Each damper on the buggy hangs from a plastic stud by its upper eye. We need the bearing piece between the two.

Measure from the stud's end face. Into the stud runs a seat, 7.3 mm wide at its mouth and 7.15 mm at its floor, 8 mm deep, followed by a hole for an M4 bolt with a lock nut at the back. The hole is 4.2 mm wide at the back and widens toward the seat, to 4.3 mm in the rear studs and 4.6 mm in the longer front ones. Outward, the damper's eye is 10 mm wide with a 7.2 mm bore, and must swing freely with the bolt fully tight. It also must not slide off.

The eye's worst load is 390 N, square to the axis, when a wheel lands hard. Dirt and water get in. Four to a car, so 8,000 a year.

If the bolt squeezed the eye itself, the damper would not swing. So the bush takes the clamping: it stands on the floor of the seat, and the bolt's head pulls on its outer end.

That floor is plastic, and in a front stud, where the hole is widest, the bush's end covers only 13.7 mm² of it. The 3 N m that an M4 bolt takes in steel would press with some 3,750 N, or 270 MPa: the floor would crush, and the flange could sink until it pinches the eye. So fully tight here means 0.6 N m above the lock nut's own drag, which gives about 750 N and 55 MPa.

It is 7 mm outside and bored 4.3. Eight millimetres sit in the stud, and 10.4 mm carry the eye, which keeps 0.2 mm free on each side. A 10 mm flange, 1 mm thick, stops the eye from sliding off.

The load hangs 5.2 mm outside the stud: 390 × 5.2 = 2,030 N mm. On the bush's section that is 70 MPa. A bare M4 bolt would see about 670 MPa in its root.

All surfaces are round about one axis, so it is turned from 11SMnPb30 bar, which cuts cleanly, and zinc plated. A 0.4 mm chamfer leads it into eye and seat.

CAD program (CadQuery, mm):

```python
"""Pivot bush. z = 0 lies under its flange, 10.4 outside the stud's end face, and z points outward. It carries the damper's upper eye on the stud, and is bolted to the floor of its seat."""

import cadquery as cq

END_PLAY = 0.2
EYE_WIDE = 10
BUSH_D = 7
BUSH_BORE = 4.3
BUSH_SPIGOT = 8
BUSH_FLANGE = 1

EYE_BUSH = (BUSH_BORE, BUSH_D, EYE_WIDE + 2 * END_PLAY)
PIVOT_END = -BUSH_SPIGOT - EYE_BUSH[2]
PIVOT_BUSH = [(BUSH_BORE / 2, PIVOT_END), (BUSH_D / 2 - 0.4, PIVOT_END), (BUSH_D / 2, PIVOT_END + 0.4), (BUSH_D / 2, 0), (5, 0), (5, BUSH_FLANGE), (BUSH_BORE / 2, BUSH_FLANGE)]

result = cq.Workplane("XZ").polyline(PIVOT_BUSH).close().revolve(360, (0, 0), (0, 1))
```
